- Joins a gear motor and its drive wheel to two upright guide rods, so that the wheel can follow an uneven restaurant floor.
- Datum: where the axle meets the gearhead's face; x outward, z up.
- Gearhead: pilot 24 mm; M4 threads at y ±24.75, z −14.75 and 34.75.
- Wheel: 106 mm across, from x 10 to 40.
- Rods: 10 mm, at (17, ±74), lower ends at z −30, each threaded M6 from below.
- A hex key must reach screws straight above (17, ±59.5) and (17, ±88.5).
- Rubber stop overhead, 72 mm long in y, at z 46. It must be met after 3 mm of rise.
- Keep 15 mm off the floor, which is at z −53.
- Worst load: 196 N up at the wheel's middle, x 25, against the stop.
- 300 a year, for dry rooms.

An upright face for the motor and a level foot for the rods make an angle, so one laser-cut sheet with a single bend does the job. I use 3 mm steel, zinc-plated.

The upright's top edge sits at z 43 and meets the rubber after 3 mm, so it needs no separate buffer. On the stop, the wheel pushes 23.5 mm outside that edge: 196 × 23.5 = 4.6 N m, half through each foot. Across the three holes 28 mm of width remain, and the stress is 54 MPa.

The wheel would hit a continuous foot. A notch 96 mm wide splits it in two and leaves about 4 mm to the tyre. Each foot reaches 32 mm out and has a 6.6 mm hole for the rod's screw, with another on either side for the key.

The underside is 20 mm above the floor, and nearly 17 under the screw heads. The pilot hole is 24.5 mm.

The part in build123d (millimetres):

```python
"""Carriage. Carries one motor and wheel; its origin is where the axle meets the gearhead's face. A driver reaches the bushes' screws through the holes beside each rod."""

from build123d import *

SHEET = 3
BASE_Z = 102
TRACK = 420
WHEEL_D = 106
AXLE_Z = WHEEL_D / 2
BUMP = 3
GEARHEAD_X = TRACK / 2 - 25  # its face; the wheel puts 90 N, and at most half the robot's weight, on a shaft that is rated for 250 N there
GEARHEAD = 60
GEARHEAD_OFFSET = 10
GEARHEAD_BOLTS = [(y, GEARHEAD_OFFSET + z) for y in (-24.75, 24.75) for z in (-24.75, 24.75)]
PILOT_D = 24
CARRIAGE_Z = 20
CARRIAGE = (192, 32)  # length, width of its feet
CARRIAGE_NOTCH = (96, 10)  # between the feet, for the wheel
GUIDE_X = 202
GUIDE_Y = 74
BUSH_PITCH = 29
PAD_T = 3
SIDES = (1, -1)
GUIDES = [(x, y) for x in (GUIDE_X, -GUIDE_X) for y in (-GUIDE_Y, GUIDE_Y)]
BUSH_SCREWS = [(x, y + s * BUSH_PITCH / 2) for x, y in GUIDES for s in SIDES]


def holes(*groups):
    """Circles for the groups (diameter, places)."""
    return [Pos(place) * Face(Wire.make_circle(d / 2)) for d, places in groups for place in places]


def bent(line, thickness, width):
    """A strip along the middle line given in x and z, with square bends of one thickness' inside radius."""
    ways = [(Vector(b) - Vector(a)).normalized() for a, b in zip(line, line[1:])]
    lefts = [Vector(-w.Y, w.X) * (thickness / 2) for w in ways]
    shifts = [lefts[0], *(a + b for a, b in zip(lefts, lefts[1:])), lefts[-1]]
    with BuildPart() as strip:
        with BuildSketch(Plane.XZ) as section:
            Polygon(*(Vector(p) - s for p, s in zip(line, shifts)), *(Vector(p) + s for p, s in zip(line[::-1], shifts[::-1])), align=None)
            for point, shift, a, b in zip(line[1:], shifts[1:], ways, ways[1:]):
                for side, radius in ((1, thickness), (-1, 2 * thickness)):
                    fillet(section.vertices().sort_by_distance(Vector(point) + shift * side * a.cross(b).Z)[0], radius)
        extrude(amount=width / 2, both=True)
    return strip.part


def pierced(strip, *groups):
    """The strip with upright holes through it."""
    with BuildPart() as part:
        add(strip)
        with BuildSketch():
            add(holes(*groups))
        extrude(amount=200, both=True, mode=Mode.SUBTRACT)
    return part.part


CARRIAGE_TOP = BASE_Z - PAD_T - BUMP - AXLE_Z  # meets its pad at full bump
CARRIAGE_LINE = [(SHEET / 2, CARRIAGE_TOP), (SHEET / 2, CARRIAGE_Z + SHEET / 2 - AXLE_Z), (CARRIAGE[1], CARRIAGE_Z + SHEET / 2 - AXLE_Z)]

foot, end = CARRIAGE_Z - AXLE_Z, CARRIAGE[0] / 2
with BuildPart() as carriage:
    add(pierced(bent(CARRIAGE_LINE, SHEET, CARRIAGE[0]), (6.6, [(x - GEARHEAD_X, y) for x, y in GUIDES + BUSH_SCREWS if x > 0])))
    with BuildSketch(Plane.YZ):
        Circle(PILOT_D / 2 + 0.25)
        with Locations(*GEARHEAD_BOLTS):
            Circle(2.25)
        Polygon((end, foot + 20), (end, CARRIAGE_TOP), (GEARHEAD / 2 + 6, CARRIAGE_TOP), align=None)
        Polygon((-end, foot + 20), (-GEARHEAD / 2 - 6, CARRIAGE_TOP), (-end, CARRIAGE_TOP), align=None)
    extrude(amount=SHEET, mode=Mode.SUBTRACT)
    with BuildSketch(Plane.YZ):  # room for the wheel
        with Locations((0, foot)):
            RectangleRounded(CARRIAGE_NOTCH[0], 2 * CARRIAGE_NOTCH[1], 3)
    extrude(amount=CARRIAGE[1], mode=Mode.SUBTRACT)

result = carriage.part
```
